This lid closes a small pressure display and carries its electronics, so that both lift out together. With the centre of the case's rim as zero, the case is 37.5 mm square outside with 1 mm walls, and M2×4 screws enter its sides 4.5 mm below the rim, at y = −12.5 on the +x side and y = 12.5 on the −x side; a board of 28 × 34 mm (x by y) hangs 6 mm below the lid on M2 screws at (−8, −14) and (8, 14), its trimmers need a screwdriver at (0, −13) and (7, −13), and a clear pane of 27 × 15 × 1 mm is glued underneath in the middle. It is handled by fitters in a dry gas box; 1,000 a year.

The side screws need threads in something thicker than the case wall, so the lid has two lugs and is milled in one piece from 6061-T6 plate. A press tool would not pay at this volume.

The plate part is 38 mm square and 1.5 mm thick, and covers the rim with 0.25 mm to spare on each side.

Each lug is 3.3 mm thick and 6 mm wide, and reaches 7.5 mm down. It stands 0.15 mm inside the case wall and 0.3 mm from the board's edge. An M2×4 screw bites about 2.8 mm into it.

The 23 × 11 mm window leaves a 2 mm border all round for gluing the pane, and its 2.5 mm corners suit an end mill. Two 3 mm holes give access to the trimmers, and two 2.2 mm holes take the board's screws.

The part in FreeCAD (millimetres):

```python
"""Display lid."""

import FreeCAD as App
import Part
from FreeCAD import Vector

CASE = 37.5
CASE_T = 1
LID, LID_T, LID_R, SIDE_SCREW_Y, SIDE_SCREW_Z = 38, 1.5, 2.5, -12.5, -4.5
BOARD_SCREWS = [(-8, -14), (8, 14)]
LUG_T = 3.3
LUG_W = 6
LUG_H = 7.5
SIGHT = (23, 11)
TRIMMERS, TRIMMER_HOLE = [(0, -13), (7, -13)], 3  # zero and span
SCREW_D = 2
SCREW_CLEAR = 2.2
LUG_X = CASE / 2 - CASE_T - 0.15 - LUG_T / 2
LID_SEATS = [Vector(s * CASE / 2, s * SIDE_SCREW_Y, SIDE_SCREW_Z) for s in (1, -1)]


def rounded_plate(length, width, height, radius):
    box = Part.makeBox(length, width, height, Vector(-length / 2, -width / 2, 0))
    upright = [e for e in box.Edges if e.BoundBox.ZLength > height / 2]
    return box.makeFillet(radius, upright)


plate = rounded_plate(LID, LID, LID_T, LID_R)
openings = [rounded_plate(*SIGHT, LID_T, LID_R)]
for x, y in TRIMMERS:
    openings.append(Part.makeCylinder(TRIMMER_HOLE / 2, LID_T, Vector(x, y, 0)))
for x, y in BOARD_SCREWS:
    openings.append(Part.makeCylinder(SCREW_CLEAR / 2, LID_T, Vector(x, y, 0)))
plate = plate.cut(openings)

lugs = [
    Part.makeBox(LUG_T, LUG_W, LUG_H, Vector(x - LUG_T / 2, y - LUG_W / 2, -LUG_H))
    for x, y in ((LUG_X, SIDE_SCREW_Y), (-LUG_X, -SIDE_SCREW_Y))
]
lid = plate.fuse(lugs).removeSplitter()

screw_holes = [
    Part.makeCylinder(SCREW_D / 2, 6, seat, Vector(-seat.x, 0, 0)) for seat in LID_SEATS
]
lid = lid.cut(screw_holes)

result = lid
Part.show(result)
```
